Two side beams carry the mast of a restaurant delivery robot; this is the left one. Datum: the floor under the drive axle's middle, x right, y ahead, z up, in mm.

- Plate above, underside z 200: M6 at x −91, y −180, −60, 55 and 145. Full trays press 290 N down at y 55 and pull 145 N up at y 145.
- Supports: a 16 mm cross shaft at y 75, z 104; a castor seat, top z 97, M5 at x −124, y −210 and −134.
- Floor plate, top z 33: M5 at x −124, y 62 and 82.
- Outboard it holds a circuit board by four M3 points, 92 by 72, centred on y −162, z 151. Its leads cross the beam near y −83, and a floor sensor's lead at y 4, z 150. The wheel motor's axle ends at x −112, y 0; its leads run from there inward and back out under the beam, then climb the outboard face at y −95. Axle and leads need the room under the beam up to z 98.
- A drawer's locating pin sits at y 76, z 133.
- A drawer fills the inside to x −106.5; a rocking arm starts at x −118. The arm stays ahead of y −67, and above z 55 over the floor plate's screws; from y 97 on it also reaches inward under the beam, up to z 102.
- 2,000 a year.

The beam has to fit between x −106.5 and −118 and still reach screws on both sides of that gap. A bent sheet does this in one piece: an upright web, a flange turned inward at the top, and two feet turned outward at z 97 and z 33.

I use 4 mm 5052 aluminium, laser-cut. It takes the 4 mm inside radius, where 6061-T6 would crack. The web is 94 mm high. The castor seat carries about 65 N of the trays' load, which makes 65 N × 0.227 m = 15 N m at the rear post, about 3 MPa.

The shaft's hole is finished to 16.03 mm after bending, because a bend's tolerance would shift it. The board's upper two M3 holes and the feet's M5 holes are also drilled to size after bending: they lie 3 and 6 mm from a bend, which would pull them oval. M5 clinch nuts sit in the feet, so their screws go in from below. Of three windows in the web, the middle one passes the board's leads; two small holes take a cable tie.

The model, in CadQuery:

```python
"""Left rail."""

import cadquery as cq

SLIT_FLOOR = 205
PLATE = 3
CHASSIS_Z = 30
CHASSIS_TOP = CHASSIS_Z + PLATE
LINER = 2
MIDDLE_TOP = SLIT_FLOOR - LINER
MIDDLE_Z = MIDDLE_TOP - PLATE
FOOT_POST_X = 91  # over the rails' flanges
FOOT_POSTS = [(-FOOT_POST_X, y) for y in (55, 145)]
CLEAR = {2.5: 2.9, 3: 3.4, 4: 4.5, 5: 5.5, 6: 6.6, 8: 9}  # clearance holes, ISO 273
CLINCH_HOLE = {3: 4.2, 4: 5.4, 5: 6.4}
TIE_HOLE = 5
RAIL_T, RAIL_X, RAIL_FLANGE_X, RAIL_Y, RAIL_Z = 4, 107, 80, (-222, 170), 106  # x of the web's inner face, and of the flange's edge
RAIL_FOOT_X, RAIL_FOOT_END, RAIL_FOOT_EDGE, RAIL_LEG_Y, RAIL_LEG_PITCH, RAIL_STUDS = 124, 10, 12, 72, 20, (-180, -60)
RAIL_SEAT = 16.03  # reamed F8, for the rockers' shaft
RAIL_WINDOWS, RAIL_WINDOW_R = ((-162, 152, 56, 40), (-83, 163, 40, 42), (-14, 163, 60, 42)), 10  # y, z, length, height; the drivers' leads pass the second
LEAD_TIE_Y, LEAD_TIE_Z, LEAD_TIE_HALF = -95, 114, 7
PIVOT_Y = 75
PIVOT_Z = 104
REAR_CASTOR = (RAIL_FOOT_X, -172)
CASTOR_H = 85
SEAT_BOSS_H = 12
SEAT_POST_R, SEAT_TOP = 38, CASTOR_H + SEAT_BOSS_H  # a rail stands on two of four posts, whichever way the seat is turned
RAIL_FEET = ((REAR_CASTOR[1], 2 * SEAT_POST_R, SEAT_TOP), (RAIL_LEG_Y, RAIL_LEG_PITCH, CHASSIS_TOP))  # y, pitch of the two screws, z
DRAWER_PIN = (76, 133)
BOARD_EDGE = 4
DRIVER_BOARD = (100, 80)
DRIVER_YZ = (-162, 151)


def corners(board):
    """A board's four screws."""
    return [(sx * (board[0] / 2 - BOARD_EDGE), sy * (board[1] / 2 - BOARD_EDGE)) for sx in (-1, 1) for sy in (-1, 1)]


def folded(web_end, corner, flange_end, thickness, radius, width, y):
    """A strip of sheet with one square bend of that inside radius; the corner is the outer one, before bending."""
    cx, cz = corner
    u = 1 if flange_end > cx else -1
    v = 1 if web_end > cz else -1
    bend = radius + thickness
    return (
        cq.Workplane("XZ", origin=(0, y, 0))
        .moveTo(cx, web_end)
        .lineTo(cx, cz + v * bend)
        .tangentArcPoint((cx + u * bend, cz), relative=False)
        .lineTo(flange_end, cz)
        .lineTo(flange_end, cz + v * thickness)
        .lineTo(cx + u * bend, cz + v * thickness)
        .tangentArcPoint((cx + u * thickness, cz + v * bend), relative=False)
        .lineTo(cx + u * thickness, web_end)
        .close()
        .extrude(width / 2, both=True)
    )


def drilled(plane, origin, points, diameter):
    """Holes through one thickness of the sheet."""
    return cq.Workplane(plane, origin=origin).pushPoints(points).circle(diameter / 2).extrude(RAIL_T)


outer = -(RAIL_X + RAIL_T)
web_face = (outer, 0, 0)

# web and top flange
rail = folded(RAIL_Z, (outer, MIDDLE_Z), -RAIL_FLANGE_X, RAIL_T, RAIL_T, RAIL_Y[1] - RAIL_Y[0], sum(RAIL_Y) / 2)

# feet
for y, pitch, z in RAIL_FEET:
    rail = rail.union(
        folded(RAIL_Z, (-RAIL_X, z), -(RAIL_FOOT_X + RAIL_FOOT_END), RAIL_T, RAIL_T, pitch + 2 * RAIL_FOOT_EDGE, y)
    )

# windows
for y, z, length, height in RAIL_WINDOWS:
    rail = rail.cut(
        cq.Workplane("YZ", origin=(outer, y, z))
        .rect(length, height)
        .extrude(RAIL_T)
        .edges("|X")
        .fillet(RAIL_WINDOW_R)
    )

# holes in the web
ties = [(LEAD_TIE_Y + s * LEAD_TIE_HALF, LEAD_TIE_Z) for s in (-1, 1)]
clinched = [(DRIVER_YZ[0] + y, DRIVER_YZ[1] + z) for y, z in corners(DRIVER_BOARD)] + [DRAWER_PIN]
rail = (
    rail.cut(drilled("YZ", web_face, ties, TIE_HOLE))
    .cut(drilled("YZ", web_face, [(PIVOT_Y, PIVOT_Z)], RAIL_SEAT))
    .cut(drilled("YZ", web_face, clinched, CLINCH_HOLE[3]))
)

# holes in the top flange
studs = FOOT_POSTS + [(-FOOT_POST_X, y) for y in RAIL_STUDS]
rail = rail.cut(drilled("XY", (0, 0, MIDDLE_Z - RAIL_T), studs, CLEAR[6]))

# holes in the feet
for y, pitch, z in RAIL_FEET:
    screws = [(-RAIL_FOOT_X, y + k * pitch / 2) for k in (-1, 1)]
    rail = rail.cut(drilled("XY", (0, 0, z), screws, CLINCH_HOLE[5]))

result = rail
```
